One of two jaws that carry paper cups in a robot's gripper; this one moves to +y.

Origin: on the gripper's axis, level with the outer face of the toothed rack that carries the jaw. z points to the cup, x is up. The rack is 8 mm wide, centred at x 10.4, with M2.5 threads at y 25 and 33. Next to it a cover plate reaches to x 5.9, and below y 7 right over the rack, and stands 2 mm high; a screw head on it, at x 0, y 28, rises to 3.65 mm.

The cup's axis is upright at z 57. The gripper's axis meets it 76 mm above its foot. Its wall has a radius of 33 mm at the foot and 44 at height 108. A glued pad, 44 mm high and 1.5 thick, touches the cup. The jaw presses with 21 N, or 42 N at the motor's peak, bears half of 1.5 kg, opens by 10 mm, and without a cup shuts by 13 mm. Food area; 150 a year.

The jaw needs a conical inner face and a narrow foot under a broad arm. Printing in PA12 makes both in one light piece, and 150 a year do not justify a mould.

The shell is 4 mm thick and 48 mm high, and follows the cup's taper 1.5 mm off its wall to leave room for the pad. It sweeps 95°, from 25° to 120° as seen from the gripper, so its tips reach past the cup's middle. Opened by 10 mm, the upper tip stands 48.3 mm from the centreline and passes the cup's wall, whose radius there is 42.8 mm.

The foot is only 7.4 mm wide, to run beside the cover plate. At 4.2 mm height, clear of the screw head, it widens to an arm of 28 mm. Half the payload and the jaw's pressure both bend the foot at its screw holes: 7.4 × 57 / 144 + 42 × 57 / 288 = 11.2 MPa at the motor's peak, which is low for PA12. Two deep 5 mm wells let the key reach the M2.5 screws.

CAD program (CadQuery, mm):

```python
"""Front jaw. Drawn with the rack's outer face at z = 154, not at 0."""

import math
import cadquery as cq

CUP_RIM, CUP_FOOT, CUP_H = 92, 66, 108
GRIP_TUBE_Z = (46, 136)
HEAD = (36, 76, 18)
RACK = 8
JAW_SCREW_Y = (25, 33)
JAW_SEAT = 6
MODULE = 0.8
TEETH = 18
JAW_START = 25
JAW_SWEEP = 95
CUP_REACH, CUP_DROP, JAW_X, JAW_WALL, PAD_T = 211, 76, (-28, 20), 4, 1.5
PITCH_R = MODULE * TEETH / 2
RACK_Z = GRIP_TUBE_Z[1] + HEAD[2] - RACK
RACK_X = PITCH_R - MODULE + RACK / 2
CLEAR = {2: 2.4, 2.5: 2.9, 3: 3.4, 4: 4.5, 5: 5.5, 6: 6.6, 8: 9}


def cup_radius(height):
    """Outside of the cup's wall, at that height over its foot."""
    return CUP_FOOT / 2 + (CUP_RIM / 2 - 2 - CUP_FOOT / 2) * height / CUP_H


def cup_sector(inner, outer, x0, x1, start, sweep):
    """Part of a shell round the held cup, so far off its wall; angles count from the tool's side."""
    s, c = math.sin(math.radians(start)), math.cos(math.radians(start))
    # u runs out from the cup's axis, v along it
    at = cq.Plane(origin=(0, 0, CUP_REACH), xDir=(0, s, -c), normal=(0, -c, -s))
    r0, r1 = cup_radius(x0 + CUP_DROP), cup_radius(x1 + CUP_DROP)
    return (
        cq.Workplane(at)
        .polyline([(r0 + inner, x0), (r0 + outer, x0), (r1 + outer, x1), (r1 + inner, x1)])
        .close()
        .revolve(sweep, (0, 0), (0, 1))
    )


def make_jaw():
    """Curved to the cup's taper; rides on the upper rack."""
    foot, spots = RACK_Z + RACK, [(RACK_X, y) for y in JAW_SCREW_Y]
    shell = cup_sector(PAD_T, PAD_T + JAW_WALL, *JAW_X, JAW_START, JAW_SWEEP)
    key = (
        cq.Workplane("XY", origin=(RACK_X, 29, foot))
        .rect(7.4, 16)
        .extrude(4.2)
    )
    rib = (
        cq.Workplane("YZ", origin=(-14, 0, 0))
        .polyline([
            (21, foot + 4.2),
            (37, foot + 4.2),
            (37, foot + 8),
            (42, CUP_REACH - 13),
            (36.5, CUP_REACH - 24),
            (29, CUP_REACH - 33),
            (21, CUP_REACH - 38.5),
        ])
        .close()
        .extrude(28)
    )
    screws = (
        cq.Workplane("XY", origin=(0, 0, foot))
        .pushPoints(spots)
        .circle(CLEAR[2.5] / 2)
        .extrude(JAW_SEAT)
    )
    heads = (
        cq.Workplane("XY", origin=(0, 0, foot + JAW_SEAT))
        .pushPoints(spots)
        .circle(5 / 2)
        .extrude(CUP_REACH - foot - JAW_SEAT)
    )
    return (
        shell.union(rib)
        .union(key)
        .cut(screws)
        .cut(heads)
        .cut(cup_sector(-20, PAD_T, *JAW_X, 0, 360))
    )


result = make_jaw()
```
